Two shells form the handle of a walk-along truck. This is the rear one. Datum: the handle's lower edge on the centreline; x across, y rearward, z up, in mm. The shells meet at y = 0.

- Clamp to a steel tube 63.5 × 38.1 that reaches z = 48, with M5 screws at x = ±15, z = 15 and 37.
- Hold a throttle sensor, flat on y = 12, by screws at (±13, 158). Its 8 mm shaft runs across at z = 186 to thumb wheels that occupy x = 40.5 to 60.5 on each side. From each wheel a paddle reaches out over the grip to x = 96.5, at least 24 mm from the shaft's axis, and swings 25° each way.
- Hold 16 mm push buttons at (0, 105) and (±70, 80).
- Close round a switch's neck, 24 × 16, at z = 205.
- Give each hand a closed grip; 150 N per hand.
- Room: 450 wide, 90 behind y = 0.
- Gloved hands, 5 to 40 °C; 200 a year.

The shell has to be a grip, a housing and a bracket at once. Machining that 200 times a year would cost more than a mould, provided the mould stays simple. So every hole and boss points along y, the way the mould opens. The shaft's hole and the switch's neck lie on the joint, half in each shell, and no slides are needed.

Glass-filled nylon takes the hands' pull. The grips are 28 mm round with a 5 mm wall. Their upper ends stand free beside the thumb wheels, so 150 N along y at (±130, 180) both bends and twists each grip near its root, at (±170, 92): levers of 54 and 80 mm give 8.1 and 12 N m. The screws do not keep the shells from sliding along their joint, so the grip counts as two open half tubes. With the 3 mm wall of the rest of the shell, they would bear 18 MPa of bending and 51 MPa of shear, some 90 MPa together. Moist, this nylon breaks at about 110 MPa.

That is too close for a handle. The 5 mm wall brings it down to 12 MPa of bending and 20 MPa of shear, some 37 MPa together, a third of what breaks the nylon. This counts on two equal halves, so the front shell's designer is asked for the same 5 mm wall in its grips.

Hollow pillars reach the steel tube, so the M5 screws clamp 3.5 mm of plastic on metal and do not bend the wall. The throttle's screws bite into blind bosses. The horn button sits on a raised flat with a 5 mm wall. Eight screws, four down the spine and two out on each side, pull the shells together.

The part in build123d (millimetres):

```python
"""Head back."""

import functools
import math
from build123d import *

def four(a, b, centre=(0, 0)):
    return [(centre[0] + i * a, centre[1] + j * b) for j in (-1, 1) for i in (-1, 1)]


def pair(a, b):
    return [(-a, b), (a, b)]


def mirrored(half):
    """A whole outline from its right half."""
    return [*half, *((-c[0], *c[1:]) for c in reversed(half))]


CLEAR = {3: 3.4, 4: 4.5, 5: 5.5, 6: 6.6, 8: 9, 10: 11, 12: 13.5}  # ISO 273 clearance holes
SHELL = 3
DRAFT = 1
TILLER_ARM = (63.5, 38.1)
GRIP_D = 28
GRIP_WALL = 5  # in both shells: each half of a grip bends and twists as an open half tube
THROTTLE_Z = 186
WING_HALF = 10
SPINE_HALF, SPINE_HIGH, SPINE_DEEP, SPINE_CREST, SPINE_R = (38, 39.5), 205, 35, 125, 1100
BELLY_NECK = (12, 8)
GRIP_LOOP = [(61, 186), (110, 183), (160, 171), (185, 140), (170, 92), (132, 54), (80, 35), (30, 30)]
WING = [(30, 132), (150, 74), (128, 52), (80, 36), (30, 32)]
GRIP_SCREWS, THROTTLE_HOLES, GRIP_BUTTONS = four(15, 11, (0, 26)), pair(13, 158), pair(70, 80)
SHELL_SCREWS, SHELL_SEAT = [*pair(24, 66), *pair(24, 136), *pair(104, 72), *pair(*GRIP_LOOP[2])], 2.5
HORN, BUTTON_SEAT, HORN_WALL, GRIP_SEAT = (0, 105), 36, 5, 22.5


def top(z):
    return Plane.XY.offset(z)


def front(y):
    return Plane.XZ.offset(-y)


def side(x):
    return Plane.YZ.offset(x)


def on(plane, points=((0, 0),), under=False):
    """Places on a plane, their z along its normal, or against it."""
    return [plane.location * Pos(*point) * Rot(180 * under, 0, 0) for point in points]


def outline(plane, corners):
    """A sketch of a polygon; a corner's third number is its radius."""
    with BuildSketch(plane) as sketch:
        Polygon(*(c[:2] for c in corners), align=None)
        for x, y, r in (c for c in corners if len(c) == 3):
            fillet(sketch.vertices().sort_by_distance((x, y, 0))[0], r)
    return sketch.sketch


def discs(plane, d, points=((0, 0),)):
    with BuildSketch(plane) as sketch, Locations(*points):
        Circle(d / 2)
    return sketch.sketch


def cut(sketch, depth=1000, both=True):
    extrude(sketch, amount=depth, both=both, mode=Mode.SUBTRACT)


def trim(sketch):
    extrude(sketch, amount=2000, both=True, mode=Mode.INTERSECT)


def holes(places, d, depth):
    with Locations(*places):
        Cylinder(d / 2, depth, align=(Align.CENTER, Align.CENTER, Align.MAX), mode=Mode.SUBTRACT)


def moulding(outside, room):
    """A moulded or cast piece, from its outside and the room in it."""
    with BuildPart() as part:
        add(outside)
        add(room, mode=Mode.SUBTRACT)
    return part.part


def bosses(places, d, long, mode=Mode.ADD):
    """Drafted round bosses that widen along their z."""
    with Locations(*places):
        Cone(d / 2, d / 2 + long * math.tan(math.radians(DRAFT)), long, align=(Align.CENTER, Align.CENTER, Align.MIN), mode=mode)


@functools.cache
def head_body(inset):
    """The tiller head's skin, or what lies so far inside it, and deeper inside the grips."""
    (x, z), end = WING[0], GRIP_LOOP[0][0] + 1 + inset
    with BuildPart() as spine:
        extrude(outline(front(0), mirrored([(SPINE_HALF[0] - inset, inset, 10 - inset), (SPINE_HALF[1] - inset, SPINE_HIGH - inset, 10 - inset)])), amount=40, taper=2 * DRAFT)
        trim(discs(side(0), 2 * (SPINE_R - inset), [(SPINE_R - SPINE_DEEP, SPINE_CREST)]))
        fillet(spine.faces().sort_by(Axis.Y)[0].edges(), 7 - inset)
        mirror(about=Plane.XZ)
    with BuildPart() as wing:
        extrude(outline(front(0), [(x, z - 1.1 * inset), (WING[1][0], WING[1][1] - 1.1 * inset), *WING[2:]]), amount=WING_HALF - inset, taper=3)
        fillet(wing.faces().sort_by(Axis.Y)[0].edges().sort_by(Axis.Z)[-1], 6 - inset)
        mirror(about=Plane.XZ)
    with BuildPart() as part:
        with BuildLine(front(0)) as loop:
            Spline(*GRIP_LOOP, tangents=[(1, 0), (-1, 0)])
        sweep(discs(side(GRIP_LOOP[0][0]).rotated((30, 0, 0)).shift_origin((GRIP_LOOP[0][0], 0, THROTTLE_Z)), GRIP_D - 2 * inset * GRIP_WALL / SHELL), loop.line)
        cut(outline(top(THROTTLE_Z), [(50, -20), (end + 1, -20), (end, 0), (end + 1, 20), (50, 20)]), 20)
        add(wing.part)
        mirror(about=Plane.YZ)
        add(spine.part)
    return part.part


def belly_neck(plane, play=0):
    """A sketch of the belly switch's neck, which the two shells close round."""
    wide, deep = (size + play for size in BELLY_NECK)
    return outline(plane, mirrored([(wide, -deep, 3), (wide + 0.3, 0), (wide, deep, 3)]))


def head_forms(back):
    """The outside of the front or the back shell, and the room in it."""
    inward = lambda y, points: on(front(y), points, back)
    wide, deep = TILLER_ARM[0] / 2 + 0.3, TILLER_ARM[1] / 2 + 0.2
    with BuildPart() as outside:
        add(head_body(0))
        if back:
            bosses(on(front(BUTTON_SEAT), [HORN]), 23, 3)
            holes(inward(BUTTON_SEAT, [HORN]), 16.2, HORN_WALL + 1)
            holes(inward(WING_HALF, GRIP_BUTTONS), 16.2, SHELL + 1)
            for y, points, d, screw in ((SHELL_SEAT, SHELL_SCREWS, 7.2, 3.9), (GRIP_SEAT, GRIP_SCREWS, 10.4, CLEAR[5])):
                bosses(inward(y, points), d, 40, Mode.SUBTRACT)
                holes(inward(y, points), screw, 4)
        split(bisect_by=front(0), keep=Keep.BOTTOM if back else Keep.TOP)
    with BuildPart() as room:
        add(head_body(SHELL))
        split(bisect_by=front(0), keep=Keep.BOTTOM if back else Keep.TOP)
        bosses(inward(0, SHELL_SCREWS), 11.6 if back else 7.4, 40, Mode.SUBTRACT)
        if back:
            bosses(inward(TILLER_ARM[1] / 2, GRIP_SCREWS), 15, 20, Mode.SUBTRACT)
            bosses(inward(12, THROTTLE_HOLES), 7.4, 30, Mode.SUBTRACT)
            bosses(inward(BUTTON_SEAT - HORN_WALL, [HORN]), 25, 3, Mode.SUBTRACT)
            extrude(discs(front(11), 2.8, THROTTLE_HOLES), amount=-17)
        else:
            for x, z in SHELL_SCREWS[:4]:
                extrude(discs(front(0), 3, [(x, z)]), amount=SPINE_DEEP - SHELL - (z - SPINE_CREST) ** 2 / (2 * SPINE_R), taper=0.55)
            extrude(discs(front(0), 2.8, SHELL_SCREWS[4:]), amount=7.8)
        extrude(outline(top(-1), mirrored([(wide, -deep, 6), (wide + 0.5, 0), (wide, deep, 6)])), amount=13)
        extrude(discs(side(0), 9.2, [(0, THROTTLE_Z)]), amount=SPINE_HALF[1] + 1, both=True)
        extrude(belly_neck(top(SPINE_HIGH - 5), 0.1), amount=6)
        split(bisect_by=front(0), keep=Keep.BOTTOM if back else Keep.TOP)
    return outside.part, room.part


result = moulding(*head_forms(True))
```
